A navigation sidelight is mounted on the outer skin of a small boat, and behind that 4 mm skin there's a 28 mm gap to the hull's wall. Something has to fill the gap there, so the light sits firmly and its cable reaches the hull dry.

The cable, 5 mm thick, runs straight through on the light's centre. Two 4.2 × 19 mm tapping screws hold the light, 12 and 28 mm aft of that centre on the same level, and reach 9 mm past the skin. Other spacers leave room for 50 mm forward and 65 mm aft of the centre. A hand may pull on the light with 50 N. Skin and hull are ASA, in spray; we need 24 a year.

A solid block bonded to both walls does all three jobs: it props the skin, holds the screws and encloses the cable. PVC bonds to ASA with adhesive, ignores spray and takes tapping screws.

The block is sawn 40 mm wide from 30 mm sheet, a stock thickness, and planed to 28 mm to fill the gap. At 90 mm long it reaches 45 mm each way and clears the neighbouring spacers.

The cable's hole is 6.6 mm, right through at the centre. That leaves 0.8 mm open all round the cable, and the block alone doesn't stop spray that gets behind the light from running through to the hull. So the gap round the cable is filled with sealant at the skin when the light is mounted, and that closes the way to the hull. The two pilot holes are 3.4 mm and stop 14 mm deep. That is enough for the 9 mm of screw and leaves 14 mm of solid plastic behind, so water that follows a screw gets no path to the hull.

The part in CadQuery (millimetres):

```python
"""Sidelight pad."""

import cadquery as cq

CLEAR = {3: 3.4, 4: 4.5, 5: 5.5, 6: 6.6, 8: 9, 10: 11}
PILOT = {4.2: 3.4, 4.8: 3.9}  # for tapping screws
SIDELIGHT_SCREWS = (12, 28)
BATTEN_H = 40
BATTEN_T = 28
LIGHT_PAD_L = 90

pad = (
    cq.Workplane("XY")
    .box(LIGHT_PAD_L, BATTEN_H, BATTEN_T, centered=(True, True, False))
    .faces(">Z")
    .workplane(origin=(0, 0, 0))
    .hole(CLEAR[6])  # for the cable; the gap round it is filled with sealant at the skin
    .faces(">Z")
    .workplane(origin=(0, 0, 0))
    .pushPoints([(x, 0) for x in SIDELIGHT_SCREWS])
    .hole(PILOT[4.2], BATTEN_T / 2)
)

result = pad
```
